Design the right arm of an egg-shaped toy robot, a half-egg swung 28° forward at its lower end; positions are from the middle of its flat side, which faces the body. It mounts on an oval peg ending in that plane 5 mm rearward and 16.3 mm up, 15 mm long and 8 mm high there and widening 0.75° a side toward the body, through whose 2.2 mm end wall two 2.3 × 8 mm screws come 7 mm apart; ribs of the wheel arch stand on the peg from 10.2 mm inward, and others pass over it 22 mm up from 5.5 mm inward; a 42 mm tyre turns from 5.7 mm inward, its axis 6 mm rearward and 11.6 mm down, and nothing may reach over 22 mm outward. A glued 12 mm badge with a 6.9 mm stem, flattened by 0.8 mm at the rear and 0.4 mm on top, sits 4.5 mm forward and 1.3 mm up, a glued tip cover has 2.1 mm studs 4.3 mm forward, 20.8 mm down and 14.9 mm forward, 15.2 mm down, and a child may pull outward with 70 N at 20 mm below the middle, on 50,000 a year.

The pull decides this part: 70 N × 36.3 mm is 2.5 N·m at the peg. I give the arm a socket that reaches 10 mm over the peg, so the moment becomes a couple on its walls, about 380 N at two thirds of that depth. The screws then only keep the arm on. The bore follows the peg's taper with 0.04 mm a side. The socket's underside passes about 1.1 mm above the tyre, which grows to 42.7 mm on its rim.

The body is moulded in ABS, 2.3 mm thick and about 19 mm deep, open toward the robot so that it releases from a plain core. Badge and tip lie in recesses 1.1 mm deep, which leaves 1.2 mm of wall behind them. Six ribs, 1 mm thick, spread from the badge's boss and stiffen the shell. The two screw bosses bear on the peg's end.

CAD program (build123d, mm):

```python
"""Right pod."""

import functools
import math
from build123d import *

WEB = 1.6  # inner pieces
RIB = 1.2
DRAFT = 0.75  # degrees
SLOPE = math.tan(math.radians(DRAFT))
PLAY = 0.1  # a side, between pieces that locate each other
FILM = 0.04  # between curved faces that lie on each other
SCREW_D = 2.3
SCREW_L = 8
PILOT = 1.8
BOSS = 5
POD_TILT = 28
POD_SINK = 1.5
POD_WALL = 2.3
POD_SKIN = 1.1
POD = [(0, 24.5), (15, 24.5), (27, -3), (25, -24.5), (0, -24.5)]
POD_EDGE_R = 0.8
TIP_LINE = [(-22, -12), (0, -18.6), (22, -12)]  # across and along the pod
DISC_AT, DISC_D, STEM_D = (-4.5, 1.3), 12, 7  # y and z from the pod's middle
POD_RIBS, POD_RIB_X = 6, 4
STEM_FLATS = (0.8, 0.4)  # unequal, so that a disc enters its own pod only, and only one way round
TIP_PIN, TIP_PIN_D = (5.5, 6, -20.4), 2.2  # its end, and its place across and along the pod, and mirrored
PEG_AT, PEG, PEG_PITCH, PEG_FLOOR = (5, 16.3), (15, 8), 7, 2.2  # an oval peg with two screws
PEG_GRIP = 10  # how far the pod's socket reaches over the peg
LEFT = (1, 0, 0)
ON = (Align.CENTER, Align.CENTER, Align.MIN)
CUT, KEEP = Mode.SUBTRACT, Mode.INTERSECT


def pins(tips, d, length, way, mode=Mode.ADD):
    """Bosses or cored holes, d across at their tips, that widen by the draft along way."""
    with Locations(*[Plane(tip, z_dir=way) for tip in tips]):
        Cone(d / 2, d / 2 + length * SLOPE, length, align=ON, mode=mode)


def pilots(mouths, depth, way):
    """Drafted pilot holes for the screws, each with a lead-in."""
    with Locations(*[Plane(mouth, z_dir=way) for mouth in mouths]):
        Cone((PILOT + depth * SLOPE) / 2, (PILOT - depth * SLOPE) / 2, depth, align=ON, mode=CUT)
        Cone(SCREW_D / 2 + PLAY, PILOT / 2, 0.4, align=ON, mode=CUT)


def slab(x, y, z, way=None):
    """A box between these limits; with way, it has them at one end and widens by the draft along way."""
    spans = [sorted(span) for span in (x, y, z)]
    if way is None:
        return Solid.make_box(*(b - a for a, b in spans), Plane(tuple(a for a, b in spans)))
    k = [abs(v) for v in way].index(1)
    (u0, u1), (v0, v1) = spans[(k + 1) % 3], spans[(k + 2) % 3]
    ends = []
    for at, g in zip(spans[k][::way[k]], (0, (spans[k][1] - spans[k][0]) * SLOPE)):
        corners = [(at, u, v) for u, v in ((u0 - g, v0 - g), (u1 + g, v0 - g), (u1 + g, v1 + g), (u0 - g, v1 + g))]
        ends.append(Wire.make_polygon([c[-k:] + c[:-k] for c in corners]))
    return Solid.make_loft(ends, ruled=True)


def about(middle, width):
    return middle - width / 2, middle + width / 2


def inside(poles, depth):
    """The curve that runs depth inside a Bezier outline."""
    curve = Edge.make_bezier(*[(r, 0, z) for r, z in poles])
    if not depth:
        return curve
    spots = [(curve.position_at(k / 24), curve.tangent_at(k / 24)) for k in range(25)]
    return Edge.make_spline([p + Vector(t.Z, 0, -t.X) * depth for p, t in spots], [spots[0][1], spots[-1][1]], scale=False)


def turned(curves, start=0, arc=360):
    """The solid between an outline and the z axis."""
    first, last = curves[0].position_at(0), curves[-1].position_at(1)
    corners = [p for p in (last, Vector(0, 0, last.Z), Vector(0, 0, first.Z), first)]
    lines = [Edge.make_line(a, b) for a, b in zip(corners, corners[1:]) if (a - b).length > 1e-6]
    return Solid.revolve(Face(Wire([*curves, *lines])).rotate(Axis.Z, start), arc, Axis.Z)


PEG_SCREWS = [(PEG_AT[0] + side * PEG_PITCH / 2, PEG_AT[1]) for side in (1, -1)]  # from the pod's middle


def peg_oval(grow, start, length, way, taper):
    """The left pod's peg, grown by grow, from x = start along way; built about the pod's middle."""
    with BuildPart() as oval:
        with BuildSketch(Plane.YZ.offset(start)):
            with Locations(PEG_AT):
                SlotOverall(PEG[0] + 2 * grow, PEG[1] + 2 * grow)
        extrude(amount=length, dir=way, taper=taper)
    return oval.part


@functools.cache
def pod_body(depth=0):
    """All that lies deeper than depth under the left pod's skin; it goes on behind the rim."""
    return turned([inside(POD, depth)], 180).translate((-POD_SINK, 0, 0)).rotate(Axis.X, -POD_TILT)


@functools.cache
def pod_skin():
    with BuildPart() as skin:
        add(pod_body())
        split(bisect_by=Plane.YZ)
        fillet(skin.faces().filter_by(GeomType.PLANE)[0].edges(), POD_EDGE_R)
    return skin.part


def tip_outline(x, gap):
    with BuildSketch(Plane.YZ.offset(x).rotated((-POD_TILT, 0, 0))) as outline:
        with BuildLine():
            line = [(y, z - gap) for y, z in TIP_LINE]
            ThreePointArc(*line)
            Polyline(line[-1], (line[-1][0], -30), (line[0][0], -30), line[0])
        make_face()
    return outline.sketch.face().outer_wire()


def tip_room(gap=0):
    """All that lies under the tip's line, which is drafted outward."""
    return Solid.make_loft([tip_outline(x, gap - (x - POD_RIB_X) * 2 * SLOPE) for x in (-0.2, 20)], ruled=True)


def disc_room(d):
    return Solid.make_cylinder(d / 2, 30, Plane((0, *DISC_AT), z_dir=LEFT))


def disc_stem(d, start):
    """A drafted stem or bore with two flats, from x = start outward."""
    with BuildPart() as stem:
        with BuildSketch(Plane.YZ.offset(start)):
            with Locations(DISC_AT):
                Circle(d / 2)
                with Locations((-STEM_FLATS[0] / 2 - 1, -STEM_FLATS[1] / 2 - 1)):
                    Rectangle(d - STEM_FLATS[0] + 2, d - STEM_FLATS[1] + 2, mode=KEEP)
        extrude(amount=20, taper=-DRAFT)
    return stem.part


TIP_PINS = [tuple(Vector(TIP_PIN[0], side * TIP_PIN[1], TIP_PIN[2]).rotate(Axis.X, -POD_TILT)) for side in (1, -1)]


@functools.cache
def make_left_pod():
    tips, wall = [(0, y, z) for y, z in PEG_SCREWS], FILM + PEG_GRIP * SLOPE + RIB
    with BuildPart() as socket:  # takes the leverage of a pull at the pod's tip; the screws only keep it on
        add(peg_oval(wall, -PEG_GRIP, PEG_GRIP + 20, LEFT, -DRAFT))
        split(bisect_by=Plane.YZ.offset(POD_EDGE_R / 2), keep=Keep.BOTTOM)
    bore = peg_oval(FILM + PEG_GRIP * SLOPE, -PEG_GRIP, PEG_GRIP + 20, LEFT, DRAFT)
    with BuildPart() as fittings:
        for k in range(POD_RIBS):
            rib = slab((POD_RIB_X, 20), about(0, RIB - 0.2), (0, 30), LEFT)
            add(rib.rotate(Axis.X, 360 * k / POD_RIBS - POD_TILT + 30).translate((0, *DISC_AT)))
        pins([(POD_RIB_X - 1, *DISC_AT)], STEM_D + 2.6, 20, LEFT)
        add(peg_oval(wall, -PEG_GRIP, PEG_GRIP + 20, LEFT, -DRAFT))
        add(bore, mode=CUT)
        pins(tips, BOSS, 20, LEFT)  # bear on the peg's end
        pins([(x - WEB, y, z) for x, y, z in TIP_PINS], TIP_PIN_D + 2.4, 20, LEFT)
        add(slab((0.5, 20), about(PEG_AT[0], PEG[0] + 1), about(PEG_AT[1], RIB), LEFT))
        add(pod_body(POD_WALL - 0.5), mode=KEEP)
    with BuildPart() as recesses:
        add([tip_room(), disc_room(DISC_D + 2 * PLAY)])
        add(pod_body(POD_SKIN), mode=CUT)
    with BuildPart() as pod:
        add(pod_skin())
        add(pod_body(POD_WALL), mode=CUT)
        add([fittings.part, socket.part - bore])
        add([recesses.part, disc_stem(STEM_D + PLAY, POD_RIB_X - 1)], mode=CUT)
        pins([(x - 0.3, y, z) for x, y, z in TIP_PINS], TIP_PIN_D + PLAY, 20, LEFT, CUT)
        pilots(tips, SCREW_L - PEG_FLOOR + 0.6, LEFT)
    return pod.part


left = make_left_pod()

with BuildPart() as right:
    add(mirror(left, Plane.YZ, mode=Mode.PRIVATE))

result = right.part
```
